High on a field machine, a horizontal 32 mm tube plugs into a 40 mm elbow at each side. We want one piece at each joint that carries a satellite antenna and a radio whip; 2,000 a year. Measured from the machine's centre, the elbow's straight part runs from 445 to 555; from there it bends down, on a radius of 60 to its middle line. Two M6 holes cross both tubes fore and aft at 465 and 500. The antenna, 152 across and 420 g, stands upright at 530, and the whip at 390. Each has an M8 stud 16 long that needs a nut. At one side a receiver with two M6 threads 35 apart uses the same bolts. A branch may push the whip with 50 N, 395 above its base. Rain, sun and constant shaking.

The piece should steady the tube joint as well as carry the antennas. A box slipped over the joint does both: two M6 bolts go through box, elbow and tube together. I extrude it in 6063-T6, because its inside has to suit the elbow. At 41 mm it leaves half a millimetre each side, and the bolts draw the 4 mm walls onto the tube. Stock box sizes would rattle or not go on.

The box is 70 high outside and sits 5 above the tubes' axis. That leaves 16 mm between elbow and top wall, enough for an M8 lock nut on each stud, reached from the open ends. Antenna and whip are best bolted on before the box slips over the joint. Once the tubes are inside, a nut over 9 mm high can't get under a stud that hangs 12 mm below the wall: to change a whip, the nut goes under the empty hole first, and the stud comes down into it.

Sawn to 205, it spans 365 to 570 and takes both studs in its flat top. The whip's 20 N m goes into a closed section, which hardly twists. Aluminium keeps weight off the high mast.

The model, in FreeCAD:

```python
"""Antenna bracket.

It lies along z, which counts from the machine's centre; y is up, and x runs fore and aft.
In x and y the origin is the middle of the box's section, so the tubes' axis is at y = -5.
LEFT and REAR are only the x and y directions here, not the machine's left and rear.
"""

import FreeCAD as App
import Part
from FreeCAD import Vector

LEFT = Vector(1, 0, 0)
REAR = Vector(0, 1, 0)

CLEAR = {3: 3.4, 4: 4.5, 5: 5.5, 6: 6.6, 8: 9, 10: 11, 12: 13.5, 16: 17.5}
BRACKET_X = (365, 570)
BRACKET_BOLTS = (465, 500)
ANTENNA_X = 530
WHIP_X = 390
BRACKET = {"w": 49, "h": 70, "wall": 4, "r": 5}


def prism(w, h, radius, start, end):
    """A bar along z, centred in x and y, with its long edges rounded."""
    box = Part.makeBox(w, h, end - start, Vector(-w / 2, -h / 2, start))
    long_edges = [e for e in box.Edges if e.BoundBox.ZLength > (end - start) / 2]
    return box.makeFillet(radius, long_edges)


def holes(points, way, d, depth):
    return [Part.makeCylinder(d / 2, depth, Vector(*p), way) for p in points]


w, h, wall, r = BRACKET["w"], BRACKET["h"], BRACKET["wall"], BRACKET["r"]
bracket = prism(w, h, r, *BRACKET_X).cut(prism(w - 2 * wall, h - 2 * wall, r - wall, *BRACKET_X))
bracket = bracket.cut(holes([(-30, -5, x) for x in BRACKET_BOLTS], LEFT, CLEAR[6], 60))
bracket = bracket.cut(holes([(0, 0, x) for x in (ANTENNA_X, WHIP_X)], REAR, CLEAR[8], 40))

result = bracket
Part.show(result)
```
